This part finishes the upper end of a plasma etcher's vacuum chamber and gives the hinged lid a face to seal on. Measured from the chamber's axis and upper edge, it goes into a rolled 304L shell of 320 mm bore and 5 mm wall, above a pump opening whose top lies 27 mm below that edge; the lid comes down level with the edge, its flat underside reaching from 284 to 336 mm in diameter, on an O-ring of 298 x 5.3 mm, and a shield 186 mm across must lift out through the middle. Atmosphere presses the lid down with 7.3 kN, the chamber is pumped below 1e-5 mbar and sees fluorine and oxygen plasmas, and 20 are needed a year.

The lid needs a flat, continuous seat, and the 5 mm shell is too thin for one: the groove for a 5.3 mm cord is 6.9 mm wide. So a separate ring carries it. I cut the blank from 304L plate by laser and turn it; the low-carbon grade welds to the shell without losing its resistance to corrosion.

The ring is 319.9 mm outside, 290 inside and 15 thick, which keeps it 12 mm above the pump opening. Its groove starts at 298 mm, the seal's own bore, so that atmosphere pushes the seal against a wall that already supports it. At 4.0 mm deep it squeezes the cord by 25%.

About 4 mm of flat metal remains on each side of the groove. These two lands measure some 7,700 mm², so the shut lid loads them with at most 7,300 / 7,700 = 0.95 MPa. The 290 mm opening passes the shield with room for hands.

The model, in CadQuery:

```python
"""Chamber top ring.

z = 0 lies on its underside; the chamber's upper edge is at z = 15.
"""

import cadquery as cq

GROOVE_DEPTH, GROOVE_WIDTH = 0.75, 1.3  # of an O-ring's cord
SHELL_D = 330
SHELL_T = 5
TOP_RING_BORE = 290
TOP_RING_T = 15
SHELL_BORE = SHELL_D - 2 * SHELL_T
LID_SEAL = (298, 5.3)


def seal_groove(ring, z, into):
    """A face groove for an O-ring (bore, cord), from the face at z upward (1) or downward (-1)."""
    bore, cord = ring
    outer = bore + 2 * GROOVE_WIDTH * cord
    return (
        cq.Workplane("XY", origin=(0, 0, z))
        .circle(outer / 2)
        .circle(bore / 2)
        .extrude(into * GROOVE_DEPTH * cord)
    )


def sleeve(outer, bore, length):
    return cq.Workplane("XY").circle(outer / 2).circle(bore / 2).extrude(length)


ring = sleeve(SHELL_BORE - 0.1, TOP_RING_BORE, TOP_RING_T)
ring = ring.cut(seal_groove(LID_SEAL, TOP_RING_T, -1))

result = ring
```
